A robot's wheel carries a track belt, but on level floors the robot should roll on something beside the belt, to spare its tread. Design that running surface.

- The wheel offers a plain seat 188 mm in diameter and 8 mm wide, between a 202 mm flange ring and the wheel's teeth, 195.5 mm across.
- The belt's outside runs at 207.5 mm diameter, 1 mm to the side.
- The wheel's axis should stand 105 mm above the floor.
- Load is 202 N a wheel, or 404 N when the robot rocks on two.
- Drive torque peaks at 30 N m.
- Dry indoor floors. The shop has no moulds.

The axle height asks for 210 mm outside and the seat for a 188 mm bore, so the tyre is a plain ring, 11 mm deep and 8 mm wide. It stands 1.25 mm proud of the belt all round.

A ring of rectangular section can be cut straight from 8 mm sheet, which needs no mould. The sheet is polyurethane of 90 Shore A. Natural rubber grips dry floors better and is easier to glue, but it is too soft for so narrow a ring.

Glue holds it on the seat. Peak torque is 30 / 0.105 = 286 N at the floor, and it enters where the tyre stands: flattened by 0.78 mm under 202 N, it touches over a length of 25.5 mm, or 204 mm². The bond there sees up to 286 / 204 = 1.4 MPa in shear, so the glue is a two-part structural polyurethane, which suits both tyre and wheel. The ring's bore and the wheel's seat are roughened and degreased just before gluing. Flange ring and teeth keep it from walking sideways.

The weak point is width. On 8 mm the load flattens a natural rubber tyre by more than 1.25 mm, and the belt then touches and shares it. At 1.25 mm the ring is squeezed by 0.83 mm on average over its 258 mm² of contact, 7.6% of its depth; rubber of 60 Shore A, about 3.6 MPa, then carries 3.6 x 0.076 x 258 = 71 N. Even twice that, for the hold of flange and teeth on its sides, falls short of 202 N. Polyurethane of 90 Shore A, about 21 MPa, carries some 410 N at the same squeeze, without counting that hold. The load grows with the flattening to the power of 1.5, so 202 N flattens the ring by 1.25 x (202 / 410)^(2/3) = 0.78 mm, and the belt stays 0.47 mm off the floor. At 404 N the belt only just clears it. That has to be tested on the floor.

The model, in FreeCAD:

```python
"""Tyre."""

import FreeCAD as App
import Part
from FreeCAD import Vector

AXLE_Z = 105                # wheel axis above the floor: the tyre's radius

TYRE_T = 8                  # thickness of the sheet: polyurethane, 90 Shore A
TYRE_SEAT = 188             # roughened, degreased and glued to the wheel


def rod(d, z0, z1):
    return Part.makeCylinder(d / 2, z1 - z0, Vector(0, 0, z0))


tyre = rod(2 * AXLE_Z, 0, TYRE_T)
tyre = tyre.cut(rod(TYRE_SEAT, 0, TYRE_T))

result = tyre
Part.show(result)
```
